- Job: keep a 6.5 kg battery pack from rattling in a mobile robot, and take up differences in pack height.
- The pack is 140 x 280 x 85 mm with edges rounded to 4 mm. Two straps hold it down so that its underside ends 5 mm above the tray.
- The tray under it is flat sheet, 136 x 277 mm, with a bent-up lip at its front end.
- Four screws hold the tray down, at ±45 mm across and ±95 mm along from its centre. Their heads are 9.5 mm wide and stand 2.75 mm proud.
- The pack is slid in lengthwise from the rear.
- Dry, indoors, 300 pads a year.

A fixed 5 mm gap and a pack of varying height call for something soft that starts thicker than the gap. I use soft EPDM foam 7 mm thick. The straps squeeze it by 2 mm, or 29%, so it still presses if a pack is a little low. The pack's weight alone is only 64 N over 35 000 mm², about 2 kPa, so the straps set the squeeze.

The outline is 132 x 272 mm, which is the flat part of the pack's underside inside its rounded edges. It also stays 2 mm or more inside the tray, clear of the bend at the lip.

Four 14 mm holes clear the 9.5 mm screw heads, which would otherwise make hard spots under the pack. A steel-rule die cuts outline and holes in one stroke.

The foam has a self-adhesive back, and is stuck to the clean, dry tray before the pack goes in. A loose pad is not enough for a pack that slides in over it. At a friction of about 0.8, the pack's 64 N drag the foam forward with some 50 N. The same weight presses it on to the tray, but smooth paint may grip it less than the pack does. Then only the screw heads would stop a loose pad, with 2.25 mm of play in the holes, so it could ruck up under the pack. Over the whole pad, those 50 N put only about 1.4 kPa of shear on the adhesive, which is little for it.

The model, in OpenSCAD:

```openscad
// Battery pad: soft foam with a self-adhesive back, stuck to the tray.

$fn = 96;

pad_size = [132, 272, 6];  // width, height, corner radius
pad_t = 7;
pad_hole = 14;
tray_screws = [45, 95];
sides = [-1, 1];
eps = 0.01;

module rounded_face(width, height, corner) {
    offset(r = corner)
        square([width - 2 * corner, height - 2 * corner], center = true);
}

module holes(d, x, y) {
    for (u = sides, v = sides)
        translate([u * x, v * y])
            circle(d = d);
}

module pad() {
    difference() {
        linear_extrude(pad_t)
            rounded_face(pad_size[0], pad_size[1], pad_size[2]);
        translate([0, 0, -eps])
            linear_extrude(pad_t + 2 * eps)
                holes(pad_hole, tray_screws[0], tray_screws[1]);
    }
}

pad();
```
